In a small quadcopter, one piece roofs the battery bay, carries the flight board and backs the camera. Sizes are in mm from the point midway between the rotors, z from the floor, nose toward -y.

- Shell supports at z 16.3: bosses at (±9.2, -17), and brackets outside x ±11.9 at y -4, 4 and 14.5. Upright keys, 1.2 thick, stand at y -4 from x ±12.2 outward.
- The battery below, 20 wide, may swell up to z 16.3. Its tray reaches forward to y -15.2.
- Flight board: underside at z 17.6, held by 1.4 screws into the two bosses; 1.6 locating holes at (±8.6, 15.4). It is cut away between x ±4.2 behind y 15.3, round the power socket.
- Power socket: base at z 17.3, body 5.2 wide, with a flange 6.8 wide from y 18.1 to 19.1. The plug is pushed and pulled along y at every flight.
- Camera: 5.2 square, centred at z 14.1, back face at y -24.5. Its flex cable leaves at x 0, z 12.6, and turns down. Behind the camera, three 0.5 leads from the video board rise to the flight board at x -1.25, 0 and 1.25.

Mass matters; the craft weighs 44 g. Make 100,000 a year.

The supports and the socket's base leave exactly 1 mm between them, so the piece is a flat plate 1 thick, from z 16.3 to 17.3. It is injection moulded in ABS, which gives the pegs and cheeks in the same shot.

Two windows of 17 x 9 save about 0.3 g. Notches 1.4 wide in the side edges fit over the shell's keys. The two board screws pass through the plate and clamp it together with the board, so it needs no fastener of its own.

Six seats, 0.3 high, carry the board at z 17.6. Two tapered pegs enter its rear holes.

Cheeks stand before and behind the socket's flange on each side and overlap it by 0.65. They take the push and pull of the plug, which would otherwise load the solder joints.

Two prongs, 1.2 thick at x ±2.3, reach forward to 0.3 behind the camera. The three video leads, 3 wide in all, rise through the 3.4 gap between them, and the flex cable turns down below them.

CAD program (build123d, mm):

```python
"""Battery holder."""

import functools
import math
from build123d import *

WALL = 1
RIB = 1.2  # thickness of the prongs and of the shell's keys
DRAFT = 1
PLAY = 0.1
SEAM_PLAN = (-31.2, (13.9, -26.9), 15.2, (13.8, 23), 3)
TAIL_Y = SEAM_PLAN[3][1]
BEZEL_Y = -31.3
BEZEL_PLATE = 3
CAMERA_DEPTH = 2.6
CAMERA_Y = BEZEL_Y + BEZEL_PLATE + RIB
CELL_THICK = 7.5
CELL_Y = -12
CELL_SWELL = 0.7
CUSHION_THICK = 3
CUSHION_SQUEEZE = 1
TRAY_Y = CELL_Y - CUSHION_THICK + CUSHION_SQUEEZE - RIB
TRAY_Z = 7.1
CELL_Z = TRAY_Z + WALL
BAY_Z = CELL_Z + CELL_THICK + CELL_SWELL
KEY_Y = -4
HOLDER_OUTLINE = ((6, -17.5), (7.5, -19), (11.2, -19), (12.6, -13), (12.6, 15.4), (8.3, 17.7), (8.3, TAIL_Y))  # its left half
HOLDER_TOP_Z, HOLDER_KEY = BAY_Z + WALL, 0.6
HOLDER_WINDOW, HOLDER_WINDOW_YS = (17, 9), (-8, 4)
PRONG_X, PRONG_Z = 2.3, 14.5
BOARD_X = 11.5
BOARD_THICK = 0.8
BOARD_Z = HOLDER_TOP_Z + 0.3
BOARD_SCREW = (9.2, -17)
BOARD_PEG = (8.6, 15.4)
PEG_D = 1.4
POWER_WIDTH = 5.2
POWER_HEIGHT = 3
POWER_LENGTH = 7.5
POWER_Y, POWER_Z = TAIL_Y - POWER_LENGTH, HOLDER_TOP_Z + POWER_HEIGHT / 2
FLANGE_Y, FLANGE_LENGTH, CHEEK_LENGTH = 2.6, 1, 2
CLEAR_D = 1.6
BOSS_D = 3.1


def whole(half):
    """The corners of a symmetric outline, from those of one half."""
    return [*half, *[(-x, y) for x, y in reversed(half)]]


def post(d, z0, z1, draft=DRAFT):
    """A drafted boss or pin that is d across at z1 and wider at z0."""
    with BuildPart() as pin:
        with BuildSketch(Plane.XY.offset(z1)):
            Circle(d / 2)
        extrude(amount=z0 - z1, taper=-draft)
    return pin.part


def rib(x, y, length, thick, z0, z1):
    """A drafted rib along x that is length by thick at z1 and wider at z0."""
    grow = 2 * abs(z1 - z0) * math.tan(math.radians(DRAFT * 0.6))
    with BuildPart() as blade:
        for z, more in ((z0, grow), (z1, 0)):
            with BuildSketch(Plane.XY.offset(z)):
                with Locations((x, y)):
                    Rectangle(length + more, thick + more)
        loft(ruled=True)
    return blade.part


def both(shape):
    return [shape, shape.mirror(Plane.YZ)]


@functools.cache
def make_battery_holder():
    """The roof of the battery bay, which also carries the flight board and backs the camera."""
    top, camera_back, flange_y = HOLDER_TOP_Z, CAMERA_Y + CAMERA_DEPTH + 3 * PLAY, POWER_Y + FLANGE_Y + FLANGE_LENGTH / 2
    with BuildPart() as holder:
        with BuildSketch(Plane.XY.offset(BAY_Z)) as plate:
            Polygon(*whole(HOLDER_OUTLINE), align=None)
            fillet(plate.vertices(), 0.8)
            with Locations(*[(0, y) for y in HOLDER_WINDOW_YS]):
                RectangleRounded(*HOLDER_WINDOW, 1.5, mode=Mode.SUBTRACT)
            with Locations(*[(sx * HOLDER_OUTLINE[3][0], KEY_Y) for sx in (1, -1)]):
                Rectangle(2 * HOLDER_KEY, RIB + 2 * PLAY, mode=Mode.SUBTRACT)
        extrude(amount=WALL)
        # cheeks before and behind the power socket's flange take the push and pull of the plug
        for way in (1, -1):
            add(both(rib(POWER_WIDTH / 2 + 1.5 * PLAY + WALL / 2, flange_y + way * (FLANGE_LENGTH / 2 + PLAY / 2 + CHEEK_LENGTH / 2), WALL, CHEEK_LENGTH, top, POWER_Z + 1)))
        # prongs behind the camera
        with BuildSketch(Plane.YZ.offset(PRONG_X)):
            root = TRAY_Y - 3 * PLAY
            Polygon((root, top), (camera_back, top), (camera_back + 0.05, PRONG_Z), (root - 3, PRONG_Z), (root, BAY_Z), align=None)
        add(both(extrude(amount=RIB / 2, both=True, mode=Mode.PRIVATE)))
        # seats and pegs for the flight board
        with BuildSketch(Plane.XY.offset(top)):
            with Locations(*whole([BOARD_SCREW, BOARD_PEG, (BOARD_X - 1.5, 0)])):
                Circle(BOSS_D / 2)
        extrude(amount=BOARD_Z - top)
        add(both(Pos(*BOARD_PEG, BOARD_Z) * post(PEG_D - 0.3, 0, BOARD_THICK + 0.6, 6)))
        add(both(Pos(*BOARD_SCREW) * post(CLEAR_D, BAY_Z - 0.1, BOARD_Z + 0.1, 0)), mode=Mode.SUBTRACT)
    return holder.part


result = make_battery_holder()
```
